In an open outrunner motor, this piece joins the magnet ring to the shaft and carries the propeller.

Heights are from the mounting face; all diameters share the rotor axis.
- Steel ring: 34.0 mm bore, 37.3 mm outside, top at 25.7 mm.
- Fourteen magnets inside it, each 20° wide, between radii 15.75 and 16.97 mm, with tops at 24 mm. They must be evenly spaced.
- Stator: 31 mm across to 24 mm high; its windings reach 26.3 mm within 14.3 mm radius.
- Shaft: 5.53 mm seat above a collar whose face is at 26.7 mm.
- The propeller hub sits at 31 mm.
- Torque 0.6 N m; lift 40 N, passed to the shaft near the axis; 14,000 rpm.
- Air must pass through to cool the windings.
- 1,600 a year.

Concentricity matters most at 14,000 rpm, so the ring's spigot and the shaft bore are turned in one chucking, from 7075-T6 bar. The windows and magnet seats are milled afterwards.

The spigot is 34.05 mm, a 0.05 mm press in the ring. Its lower edge carries fourteen teeth, 1.45 mm wide and 2 mm high. They space the magnets with about 0.07 mm each side, and once the magnets are glued they also key the ring. The skirt's 32 mm bore clears the stator by 0.5 mm; the floor at 26.7 mm clears the windings by 0.4 mm.

Five windows let air through. The spokes between them are about 2.3 mm wide at the hub and deepest there. Taken as cantilevers from their narrowest section, at 6 mm radius, they see 7.5 N × 10 mm / 3.5 mm³ = 21 MPa at peak torque. The 5.5 mm bore presses on the shaft, and an 11 mm seat supports the propeller.

The model, in build123d:

```python
"""Bell."""

import math
from build123d import *

STATOR_H = 15
STATOR_Z = 9
MAGNETS = 14
BELL_D = 37.3
SEAM_Z = 25.7
RING_BORE = 34  # the ring's wall carries the magnets' flux at about 1.7 T
BELL_FLOOR, BELL_SKIRT_BORE, BELL_BORE = 26.7, 32, 5.5
COMB_W, COMB_H = 1.45, 2  # the bell's teeth set each magnet to 0.07, and key the ring to the bell
RIM_Z, RIM_EDGE, KNEE, SEAT_D, SEAT_Z = 27.8, 0.5, (10, 29), 11, 31
SPOKES, WINDOW_RADII, WINDOW_APEX, WINDOW_ANGLE, WINDOW_CORNER = 5, (5, 15.7), 0.7, 57, 1.3
RING_PRESS = 0.05
LEAD_IN = 0.3


def turned(profile):
    """A solid of revolution about Z, from its half section (r, z)."""
    with BuildPart(mode=Mode.PRIVATE) as solid:
        with BuildSketch(Plane.XZ):
            Polygon(*profile, align=None)
        revolve(axis=Axis.Z)
    return solid.part


def bell_window():
    inner, outer = WINDOW_RADII
    slope = math.tan(math.radians(WINDOW_ANGLE / 2))
    with BuildSketch(mode=Mode.PRIVATE) as window:
        Polygon(*[(x, side * (x - WINDOW_APEX) * slope) for x, side in ((inner, 1), (inner, -1), (2 * outer, -1), (2 * outer, 1))], align=None)
        Circle(outer, mode=Mode.INTERSECT)
        fillet([v for v in window.vertices() if abs(v.Y) > 1], WINDOW_CORNER)
    return window.sketch.face()


r, spigot, bore, z, c = BELL_D / 2, (RING_BORE + RING_PRESS) / 2, BELL_BORE / 2, STATOR_Z + STATOR_H - COMB_H, LEAD_IN
with BuildPart() as bell:
    add(turned([(bore, BELL_FLOOR), (BELL_SKIRT_BORE / 2, BELL_FLOOR), (BELL_SKIRT_BORE / 2, z), (spigot - c, z), (spigot, z + c), (spigot, SEAM_Z),
                (r, SEAM_Z), (r, RIM_Z - RIM_EDGE), (r - RIM_EDGE, RIM_Z), KNEE, (SEAT_D / 2, SEAT_Z), (bore, SEAT_Z)]))
    with BuildSketch(Plane.XY.offset(BELL_FLOOR)):
        with PolarLocations(0, SPOKES, 180 / SPOKES):
            add(bell_window())
    extrude(amount=SEAT_Z - BELL_FLOOR, mode=Mode.SUBTRACT)
    with BuildSketch(Plane.XY.offset(z)):  # a seat for each magnet
        Circle(r)
        with PolarLocations(spigot, MAGNETS, 180 / MAGNETS):
            Rectangle(r / 2, COMB_W, mode=Mode.SUBTRACT)
    extrude(amount=COMB_H, mode=Mode.SUBTRACT)

result = bell.part
```
